A clothes rail in a locker needs an end support on a thin upright steel wall; 32,000 a year. The rail is a flat-oval tube, 30 high and 15 wide, whose end stops 4 mm from the wall and which has a 4.1 mm hole in its underside, 12 mm from the wall. It is laid in from above, and must then neither lift nor twist. Three sliding hooks carry 50 N each, hung up to 13 mm to one side of the rail's axis; they are 36 long and may all be pushed to one end. The opposite support is the same distance from its own wall, 303.8 mm away. The air is damp.

The seat is a pocket open at the top: a back, two cheeks and a floor, from 2 mm S235. The cheeks are 24 mm high and 15.3 mm apart. They lie along the tube's flats and take the twist. A blind rivet through a 4.3 mm hole in the floor keeps the tube down.

The floor is 18 mm long and stops the first hook. With all hooks at this end it carries about 120 N. If the tube bears on the floor's outer edge, that is 17 mm from the middle of the back's sheet, where the moment is greatest: 120 x 17/8.1 = 252 MPa, over the yield of 235. Only the surface of the bend yields: the full section bears 1.5 x 235 x 8.1 = 2855 N mm, against 2040. The floor may set slightly, but it doesn't fold down. A hard forward tug taken by one seat could still yield the corner under a cheek.

The back rises 35 mm above the tube's axis, which gives room for spot welds over and between the cheeks. At 32,000 a year a progressive die pays. The 4 mm hole in the back is its pilot. Once welded in, the seat is powder coated with the locker's body against the damp.

CAD program (OpenSCAD, mm):

```openscad
// Rail seat. A pocket for the rail's end, about the rail's axis; its back is welded to a wall at x = 0, and the rail is riveted to its floor.

$fn = 96;
eps = 0.01;

PLAY = 0.3;
RAIL_W = 15;
RAIL_H = 30;
SEAT_L = 18;
SEAT_T = 2;
SEAT_R = 1.6;
SEAT_FOOT = 35;
SEAT_HOLE_D = 4;
CHEEK_L = 14;  // the seat's cheeks lie along the oval's flats and keep it from twisting
CHEEK_H = 24;
RIVET_X = 12;
RIVET_PASS_D = 4.3;

gap = RAIL_W + PLAY;
floor = -RAIL_H / 2;
neck = gap / 2 - SEAT_R;
bend = SEAT_R + SEAT_T;  // outside radius of the folds

// quarter arc of a fold, from the back to the floor
function fold(r) = [
    for (i = [0 : $fn / 4])
        let (a = 180 + i * 360 / $fn)
        [bend + r * cos(a), floor + SEAT_R + r * sin(a)]
];

function reversed(v) = [for (i = [len(v) - 1 : -1 : 0]) v[i]];

// plan of the back and cheeks, filled, with folds of radius r
module channel(r, end) {
    hull() {
        for (s = [-1, 1])
            translate([bend, s * neck]) circle(r = r);
        translate([bend, -neck - r]) square([end - bend, 2 * (neck + r)]);
    }
}

// strip along x with its far corners rounded
module tongue(length, width) {
    hull() {
        translate([-eps, -width / 2]) square([eps, width]);
        for (s = [-1, 1])
            translate([length - SEAT_T, s * (width / 2 - SEAT_T)]) circle(r = SEAT_T);
    }
}

// back and cheeks
module cheeks() {
    intersection() {
        linear_extrude(CHEEK_H + 2 * eps, center = true)
            difference() {
                channel(bend, CHEEK_L + eps);
                channel(SEAT_R, CHEEK_L + SEAT_T);
            }
        rotate([90, 0, 0])
            linear_extrude(gap + 2 * SEAT_T + 2 * eps, center = true)
                tongue(CHEEK_L, CHEEK_H);
    }
}

// foot and floor
module strip() {
    intersection() {
        rotate([90, 0, 0])
            linear_extrude(2 * (neck + eps), center = true)
                polygon(concat(
                    [[0, SEAT_FOOT]],
                    fold(bend),
                    [[SEAT_L + eps, floor - SEAT_T], [SEAT_L + eps, floor]],
                    reversed(fold(SEAT_R)),
                    [[SEAT_T, SEAT_FOOT]]
                ));
        translate([0, 0, floor - SEAT_T - eps])
            linear_extrude(SEAT_FOOT - floor + SEAT_T + 2 * eps)
                tongue(SEAT_L, 2 * neck);
    }
}

module foot_hole() {
    translate([-eps, 0, SEAT_FOOT / 2])
        rotate([0, 90, 0])
            cylinder(d = SEAT_HOLE_D, h = SEAT_T + 2 * eps);
}

module rivet_hole() {
    translate([RIVET_X, 0, floor - SEAT_T - eps])
        cylinder(d = RIVET_PASS_D, h = SEAT_T + 2 * eps);
}

difference() {
    union() {
        cheeks();
        strip();
    }
    foot_hole();
    rivet_hole();
}
```
